This bracket bolts a 23 kg servo motor to its machine and holds the front bearing. Measure from the mounting face, rearward.

- Machine plate: 180 mm square face, 114.3 h7 pilot 3 mm high, four M12 on a 200 circle at 45°, two M8 jacking screws near opposite corners
- Housing: meets you at 16, bore 167, four M10 threads on a 187 circle from 32°, one 5 mm dowel on that circle at 58°, standing out 5
- Bearing: 80 outside, stations 10 to 28
- Seal holder: 104 across, in front of the bearing, which it must clamp; three M4 threads on a 92 circle from 9°, facing rearward
- Winding: from station 27, radius 53 to 76

The bearing brings 2,300 N across the shaft, 3,200 N in peaks. The joint to the housing must be watertight. It runs some 60 K above room temperature. We need 2,000 a year.

The bearing's seat decides the material. Over 60 K an aluminium bore of 80 mm would outgrow the steel ring by about 0.055 mm; cast iron stays with it. Iron at 2,000 a year means sand casting, with 5° of draft, then turning from both sides.

The flange is 16 mm thick. Behind it a hub of 102 mm runs back to station 33, 2 mm inside the winding. Eight pockets between hub and spigot leave a 10 mm web with ribs of 7 mm.

The bearing bore ends at a 72 mm shoulder. The holder's bore goes 0.3 mm deeper than the bearing's front face, so the holder clamps the ring and not the bracket. Its screws pass through the hub from behind.

The M10 heads sink 10.5 mm into the mounting face, clear of the machine's plate. A 7 mm spigot enters the housing and carries an O-ring groove.

The model, in FreeCAD:

```python
"""Front bracket."""

import math
import FreeCAD as App
import Part
from FreeCAD import Vector

FRAME = 180
FLANGE_T, FLANGE_ACROSS_CORNERS, FLANGE_BLEND = 16, 230, 15
PILOT_D, PILOT_H = 114.3, 3
MOUNT_PCD, MOUNT_D = 200, 13.5
JACK_PCD, JACK_ANGLE, JACK_THREAD, JACK_SINK_D = 212, 141.5, 8, 9
TIE_PCD, TIES, TIE_ANGLE = 187, 4, 32
TIE_HOLE = 11
TIE_SINK_D = 17.5
TIE_SINK = 10.5
DOWEL_D = 5
DOWEL_OUT = 5
DOWEL_ANGLE = 90 - TIE_ANGLE
LEAD_IN = 0.5
SLIP = 0.08  # comes off a spigot that is put in by hand
FRONT_BEARING, FRONT_BEARING_AT = (40, 80, 18), 10  # 6208
FLOAT_PLAY = 0.02  # H7 round an outer ring
CLAMP_GAP = 0.3  # behind the seal holder, so that its screws clamp the front bearing
ORING_DEPTH = 1.5
ORING_WIDTH = 2.7
ORING_FROM_FACE = 2
SPIGOT_H, SPIGOT_WALL = 7, 7
FRONT_REGISTER = 167
FRONT_HUB_D, FRONT_HUB_END, FRONT_SHOULDER_D = 102, 33, 72
FRONT_RIB_TOP, FRONT_WEB_T = 18, 10
FRONT_POCKETS = dict(inner=116, outer=144, land=7, count=8, corner=5)
CAST_DRAFT, CAST_FILLET = 5, 3
HOLDER_D = 104
HOLDER_POCKETS = dict(inner=70, outer=89, land=13, count=3, corner=2)
HOLDER_ANGLE = 9
HOLDER_PCD = 92
HOLDER_SCREWS = HOLDER_POCKETS["count"]
HOLDER_THREAD = 4
HOLDER_LEAD_IN = 0.8
ORIGIN, X_AXIS, Z_AXIS = Vector(0, 0, 0), Vector(1, 0, 0), Vector(0, 0, 1)


def tan(degrees):
    return math.tan(math.radians(degrees))


def polar(radius, degrees, z=0):
    return Vector(radius * math.cos(math.radians(degrees)), radius * math.sin(math.radians(degrees)), z)


def bolt_circle(pcd, count, first):
    return [polar(pcd / 2, first + 360 * k / count) for k in range(count)]


def line(a, b):
    return Part.LineSegment(a, b).toShape()


def arc(a, b, c):
    return Part.Arc(a, b, c).toShape()


def half_section(*corners):
    """A face to revolve about z. A corner is (diameter, z), and may add "C" or "R" and a size: its chamfer or radius."""
    points = [Vector(c[0] / 2, 0, c[1]) for c in corners]
    turns = []
    for k, (point, corner) in enumerate(zip(points, corners)):
        if len(corner) == 2:
            turns.append([point])
            continue
        kind, size = corner[2:]
        back = (points[k - 1] - point).normalize()
        onward = (points[(k + 1) % len(points)] - point).normalize()
        if kind == "C":
            turns.append([point + back * size, point + onward * size])
        else:
            half = back.getAngle(onward) / 2
            setback = size / math.tan(half)
            middle = point + (back + onward).normalize() * (size / math.sin(half) - size)
            turns.append([point + back * setback, middle, point + onward * setback])
    edges = []
    for k, turn in enumerate(turns):
        edges.append(line(turns[k - 1][-1], turn[0]))
        if len(turn) == 2:
            edges.append(line(*turn))
        elif len(turn) == 3:
            edges.append(arc(*turn))
    return Part.Face(Part.Wire(edges))


def pocket_outline(z, inset, inner, outer, land, count, corner):
    """Outline of the pocket that lies across +x, drawn in by inset."""
    side = 180 / count
    r_in, r_out, r_corner = inner / 2 + inset, outer / 2 - inset, corner - inset
    # the corner centres stay where they are at any inset
    c_in, c_out = inner / 2 + corner, outer / 2 - corner
    a_in = side - math.degrees(math.asin((land / 2 + corner) / c_in))
    a_out = side - math.degrees(math.asin((land / 2 + corner) / c_out))
    p = [
        polar(r_out, a_out, z),
        polar(c_out, a_out, z) + polar(r_corner, (a_out + side + 90) / 2),
        polar(c_out, a_out, z) + polar(r_corner, side + 90),
        polar(c_in, a_in, z) + polar(r_corner, side + 90),
        polar(c_in, a_in, z) + polar(r_corner, (side + 90 + a_in + 180) / 2),
        polar(r_in, a_in, z),
    ]
    p += [Vector(v.x, -v.y, v.z) for v in reversed(p)]
    return Part.Wire([
        arc(p[0], p[1], p[2]),
        line(p[2], p[3]),
        arc(p[3], p[4], p[5]),
        arc(p[5], Vector(r_in, 0, z), p[6]),
        arc(p[6], p[7], p[8]),
        line(p[8], p[9]),
        arc(p[9], p[10], p[11]),
        arc(p[11], Vector(r_out, 0, z), p[0]),
    ])


def cast_pockets(depth, floor_radius, **ring):
    """A ring of drafted pockets that go in along z from z = 0, with a land on +x."""
    mouth = pocket_outline(0, 0, **ring)
    floor = pocket_outline(depth, depth * tan(CAST_DRAFT), **ring)
    pocket = Part.makeLoft([mouth, floor], True, True)
    pocket = pocket.makeFillet(floor_radius, [e for e in pocket.Edges if e.CenterOfMass.z > depth - 0.001])
    count = ring["count"]
    return [pocket.rotated(ORIGIN, Z_AXIS, 360 * (k + 0.5) / count) for k in range(count)]


def flange_outline():
    side, radius = FRAME / 2, FLANGE_ACROSS_CORNERS / 2
    a = math.degrees(math.acos((side - FLANGE_BLEND) / (radius - FLANGE_BLEND)))
    low, high = polar(radius - FLANGE_BLEND, a), polar(radius - FLANGE_BLEND, 90 - a)
    quarter = [
        line(Vector(side, -low.y, 0), Vector(side, low.y, 0)),
        arc(Vector(side, low.y, 0), low + polar(FLANGE_BLEND, a / 2), polar(radius, a)),
        arc(polar(radius, a), polar(radius, 45), polar(radius, 90 - a)),
        arc(polar(radius, 90 - a), high + polar(FLANGE_BLEND, 90 - a / 2), Vector(high.x, side, 0)),
    ]
    return Part.Face(Part.Wire([e.rotated(ORIGIN, Z_AXIS, 90 * k) for k in range(4) for e in quarter]))


def spigot(register, face, way):
    """Corners of a spigot with its O-ring groove, from the joint face outward; way is 1 along z, or -1."""
    d, floor = register - SLIP, register - 2 * ORING_DEPTH
    near, far = face + way * ORING_FROM_FACE, face + way * (ORING_FROM_FACE + ORING_WIDTH)
    return [(d, face), (d, near), (floor, near), (floor, far), (d, far), (d, face + way * SPIGOT_H, "C", LEAD_IN)]


def front_dish():
    """Corners of the front bracket's cast inside, from the spigot to the hub."""
    rim = FRONT_REGISTER - 2 * SPIGOT_WALL
    spigot_draft = 2 * (FLANGE_T + SPIGOT_H - FRONT_RIB_TOP) * tan(CAST_DRAFT)
    hub_draft = 2 * (FRONT_HUB_END - FRONT_RIB_TOP) * tan(CAST_DRAFT)
    return [(rim, FLANGE_T + SPIGOT_H), (rim - spigot_draft, FRONT_RIB_TOP, "R", CAST_FILLET), (FRONT_HUB_D + hub_draft, FRONT_RIB_TOP, "R", CAST_FILLET), (FRONT_HUB_D, FRONT_HUB_END)]


def front_pockets():
    pockets = cast_pockets(FRONT_RIB_TOP - FRONT_WEB_T, CAST_FILLET, **FRONT_POCKETS)
    return [p.rotated(ORIGIN, X_AXIS, 180).translated(Vector(0, 0, FRONT_RIB_TOP)) for p in pockets]


def holes(d, centres, start=-FRAME / 2, depth=FRAME):
    """Cylinders to cut, up from z = start; they go through all unless told otherwise."""
    return [Part.makeCylinder(d / 2, depth, c + Vector(0, 0, start)) for c in centres]


FRONT_BORES = [
    (HOLDER_D, -PILOT_H, "C", HOLDER_LEAD_IN), (HOLDER_D, FRONT_BEARING_AT + CLAMP_GAP),
    (FRONT_BEARING[1] + FLOAT_PLAY, FRONT_BEARING_AT + CLAMP_GAP, "C", LEAD_IN), (FRONT_BEARING[1] + FLOAT_PLAY, FRONT_BEARING_AT + FRONT_BEARING[2]),
    (FRONT_SHOULDER_D, FRONT_BEARING_AT + FRONT_BEARING[2]), (FRONT_SHOULDER_D, FRONT_HUB_END),
]
PILOT_FIT = PILOT_D - 0.02

bracket = flange_outline().extrude(Vector(0, 0, FLANGE_T))
bracket = bracket.cut(Part.makeCylinder(PILOT_FIT / 2, 2 * FLANGE_T, Vector(0, 0, -FLANGE_T)))
section = half_section((PILOT_FIT, -PILOT_H, "C", LEAD_IN), (PILOT_FIT, FLANGE_T), *spigot(FRONT_REGISTER, FLANGE_T, 1), *front_dish(), *FRONT_BORES[::-1])
bracket = bracket.fuse(section.revolve(ORIGIN, Z_AXIS, 360)).removeSplitter()
bracket = bracket.cut(front_pockets())

bracket = bracket.cut(holes(MOUNT_D, bolt_circle(MOUNT_PCD, 4, 45)))

jacks = bolt_circle(JACK_PCD, 2, JACK_ANGLE)
bracket = bracket.cut(holes(JACK_THREAD, jacks))
jack_sink = (JACK_SINK_D - JACK_THREAD) / 2  # 90 degrees
bracket = bracket.cut([Part.makeCone(JACK_SINK_D / 2, JACK_THREAD / 2, jack_sink, c) for c in jacks])

ties = bolt_circle(TIE_PCD, TIES, TIE_ANGLE)
bracket = bracket.cut(holes(TIE_HOLE, ties))
bracket = bracket.cut(holes(TIE_SINK_D, ties, 0, TIE_SINK))

bracket = bracket.cut(holes(HOLDER_THREAD + 0.5, bolt_circle(HOLDER_PCD, HOLDER_SCREWS, HOLDER_ANGLE)))

dowel_depth = DOWEL_OUT + 1
bracket = bracket.cut(holes(DOWEL_D + 0.1, [polar(TIE_PCD / 2, DOWEL_ANGLE)], FLANGE_T - dowel_depth, dowel_depth))

result = bracket.removeSplitter()
Part.show(result)
```
